The closed end of a welded hydraulic cylinder needs a cap that also passes the cylinder's force to its mounting lug.

- Barrel: steel tube, 50 mm bore, 58 mm outside, square end face. The cap is welded to it.
- Lug: a 12 mm plate, 36 mm high, welded to the middle of the cap's outer face.
- Pressure: 170 bar inside. The cylinder pushes with 33.4 kN and pulls with 26.9 kN.
- The piston stops against the cap's inner face.
- An oil port enters the bore between 14 and 20 mm from the barrel's end and must stay open.
- The bore is already honed when the cap goes on.
- Outdoor use, painted; 500 a year.

Pulling is the harder case, because the barrel's rim then drags the cap away from a narrow lug. Half of 26.9 kN acts about 11 mm outside the lug's face. Over a section 48 mm wide and 9 mm thick, that bends the cap with about 230 MPa. S355 holds this and welds to both neighbours.

The 9 mm consists of a 5 mm disc, 58 mm across like the barrel, and a 4 mm spigot. The spigot is 49.8 mm across: it centres the cap in the 50 mm bore and backs the weld's root. It ends 10 mm before the port.

The shape is round and stepped, so it is turned and parted off a bar. A 1 mm chamfer leads the spigot in, and another breaks the outer rim.

CAD program (CadQuery, mm):

```python
"""Base cap. Its outer face, which takes the lug, lies at z = 0, and the barrel's end at z = 5."""

import cadquery as cq

LEAD = 1  # chamfer on the spigot's end and on the outer rim
BARREL_D = 58
CAP_T = 5
CAP_SPIGOT = 4
CAP_SPIGOT_D = 49.8

result = (
    cq.Workplane("XY")
    .circle(BARREL_D / 2)
    .extrude(CAP_T)
    .faces("<Z")
    .edges()
    .chamfer(LEAD)
    .union(
        cq.Workplane("XY", origin=(0, 0, CAP_T))
        .circle(CAP_SPIGOT_D / 2)
        .extrude(CAP_SPIGOT)
        .faces(">Z")
        .edges()
        .chamfer(LEAD)
    )
)
```
